This part closes the open back of a bench microscope's cast stand and lines the opening by which a hand carries it. x runs back from the optical axis, z up from the bench.

- The stand's back leans from x = 194 at z = 3 toward x = 170 at z = 292; an R118 corner turns it forward to x = 70.
- Between its walls are about 189 mm at the foot, 120 at z = 160 and 72 at the top. A switch panel on the right takes about 2 mm more near z = 55.
- Ledges with M3 threads lie 2.8 mm below the back, at y = ±83, z = 10.5 and y = ±51, z = 159.5.
- The front wall's carrying hole is 70 mm wide, z = 192 to 267.
- The mains inlet's flange, 30.6 wide and 34.8 high, is centred at z = 56.

Fingers lift up to 63 N on the opening's roof. Mains wiring lies behind. Wiped with 70% ethanol. 3,000 a year.

Back and liner are one moulding, so no joint is left where the hand goes in. Mains wiring lies behind it, which calls for the flame-retardant grade of ABS.

The back is a 2.5 mm shell that follows the stand's curve 0.3 mm below its surface, with 0.5 mm to the side walls. The liner is a tube with 2.5 mm walls that ends inside the stand's front wall and leaves about 64 x 70 mm for the fingers. Its roof spans 64 mm. If 63 N spreads over a 40 mm strip, the stress is (63 x 64 / 8) / (40 x 2.5² / 6) = 12 MPa, which ABS bears. The tube widens toward the back by 0.7 degrees a side, so that the mould can draw. A lip rises to z = 200 at its front.

The window for the inlet is 34 x 38 mm, about 1.6 mm clear all round. Four 3.8 mm holes let the M3 screws shift by 0.4 mm, since casting and moulding both vary.

CAD program (CadQuery, mm):

```python
"""Back cover."""

import cadquery as cq

SIDES = (1, -1)

RIM = 3
WALL = 3.2
FLOOR = 7
ARM_TOP = 292
COLUMN_TOP = 191
BACK_FOOT = 194
BACK_CORNER = 170
BACK_R = 118
ROOF_END = 70
ARCH = [(144, 17, -10), (140.5, 15, 50), (137, 13, 105), (133, 11, 155), (126, 9, 195), (115, 7, 221),
        (98, 6, 243), (76, 5, 260.5), (52, 4.5, 269.5), (25, 4.5, 272.5), (-10, 4.5, 274), (-45, 4.5, 275.5)]  # its front: x, edge radius, z
OPENING_Y, OPENING_Z = 34, (COLUMN_TOP + 0.7, 267)  # the carrying opening
PANEL = cq.Plane(origin=(172, -72.8, 86), xDir=(1, -0.23, 0), normal=(-0.23, -1, 0.185))
PANEL_WALL = 2.6
PANEL_H = 62
COVER_GAP, COVER_WALL = 0.3, 2.5
LEDGES = ((FLOOR, 76, 83), (156, 44, 51))  # underside, inner edge, screw
BACK_WAY = cq.Vector(RIM - ARM_TOP, 0, BACK_CORNER - BACK_FOOT).normalized()


def back_x(z, depth=0.0):
    return BACK_FOOT + (BACK_CORNER - BACK_FOOT) * (z - RIM) / (ARM_TOP - RIM) + depth / BACK_WAY.x


COVER_HOLES = [(back_x(z + 3.5, COVER_GAP), s * y, z + 3.5) for z, _, y in LEDGES for s in SIDES]


def block(x0, x1, y0, y1, z0, z1):
    return cq.Workplane("XY", origin=(x0, y0, z0)).box(x1 - x0, y1 - y0, z1 - z0, centered=False)


def arch_y(x, z):
    """Half width of the arch, which flares from the arm down into two legs."""
    q = x - 0.8 * z
    return 42 + 0.018 * q + max(q + 170, 0) ** 2 / 2500


def arch_stations(count=16):
    """Places at even steps along the arch's front, each with its inward direction and edge radius."""
    line = cq.Edge.makeSpline([cq.Vector(*p) for p in ARCH])
    stations = []
    for k in range(count + 1):
        p, t = line.positionAt(k / count), line.tangentAt(k / count)
        inward = cq.Vector(t.z, -t.x, 0).normalized()
        stations.append((p.x, p.z, inward.x, inward.y, p.y))
    return stations


def arch(less=0.0):
    """The arch, less a wall on its front and sides; it runs on past the back."""
    wires = []
    for x, z, dx, dz, radius in arch_stations():
        front, rear = (arch_y(x + dx * u, z + dz * u) - less for u in (less, 64))
        plane = cq.Plane(origin=(x, 0, z), xDir=(dx, 0, dz), normal=(-dz, 0, dx))
        outline = cq.Wire.makePolygon(
            [cq.Vector(less, front, 0), cq.Vector(64, rear, 0), cq.Vector(64, -rear, 0), cq.Vector(less, -front, 0)],
            close=True,
        )
        corners = [v for v in outline.Vertices() if v.X < 32]
        wires.append(outline.fillet2D(radius - less, corners).moved(cq.Location(plane)))
    return cq.Workplane(obj=cq.Solid.makeLoft(wires))


def before_back(depth=0.0, low=RIM):
    """All that lies in front of the stand's curved back, by that depth."""
    top = ARM_TOP - depth
    return (
        cq.Workplane("XZ", origin=(0, 130, 0))
        .polyline([(-90, low), (back_x(low, depth), low), (back_x(top, depth), top), (-90, top)])
        .close()
        .extrude(260)
        .edges("|Y and >Z")
        .edges(">X")
        .fillet(BACK_R - depth)
    )


def opening(less=0.0, end=140):
    """The carrying opening; it widens to the back."""
    low, high = OPENING_Z[0] + 1.3, OPENING_Z[1]
    near, far = (
        cq.Sketch()
        .rect(2 * (OPENING_Y - less + g), high - low + 2 * (g - less))
        .vertices()
        .fillet(5 - less)
        for g in (0, 0.012 * (end - 30))
    )
    return (
        cq.Workplane("YZ", origin=(30, 0, (low + high) / 2))
        .placeSketch(near, far.moved(cq.Location(cq.Vector(0, 0, end - 30))))
        .loft(ruled=True)
    )


def panel_recess(more=0.0):
    """The flat in the right leg for switch and dimmer."""
    return (
        cq.Workplane(PANEL)
        .workplane(offset=-more)
        .center(2.5, 0)
        .rect(75, PANEL_H + 1.2 * more)
        .workplane(offset=6 + more)
        .rect(75, PANEL_H + 2 * (more + 2.4))
        .loft(ruled=True)
    )


INLET_Z = 56
SILL = 200


def before_arch(depth):
    """All that lies in front of the arch's front face, moved back by that depth."""
    line = [(x + depth * dx, z + depth * dz) for x, z, dx, dz, _ in arch_stations()[6:15]]
    return (
        cq.Workplane("XZ", origin=(0, 60, 0))
        .moveTo(0, line[0][1])
        .lineTo(*line[0])
        .spline(line[1:], includeCurrent=True)
        .lineTo(0, line[-1][1])
        .close()
        .extrude(120)
    )


cover = (
    before_back(COVER_GAP)
    .cut(before_back(COVER_GAP + COVER_WALL, 0))
    .intersect(arch(WALL + 0.5))
    .cut(block(-90, ROOF_END + 0.5, -60, 60, 250, 300))
    .cut(panel_recess(PANEL_WALL + 0.5))
    .union(opening(0.4, 200).intersect(before_back(COVER_GAP + 1)))
    .cut(opening(0.4 + COVER_WALL, 200))
    .cut(before_arch(1.5))
)

lip = (
    opening(1.5, 200)
    .intersect(block(0, 200, -40, 40, 0, SILL))
    .intersect(before_arch(4).cut(before_arch(1.5)))
)
cover = cover.union(lip).cut(block(170, 200, -17, 17, INLET_Z - 19, INLET_Z + 19))

for x, y, z in COVER_HOLES:
    cover = cover.cut(cq.Workplane("YZ", origin=(x - 5, y, z)).circle(3.8 / 2).extrude(10))

result = cover
```
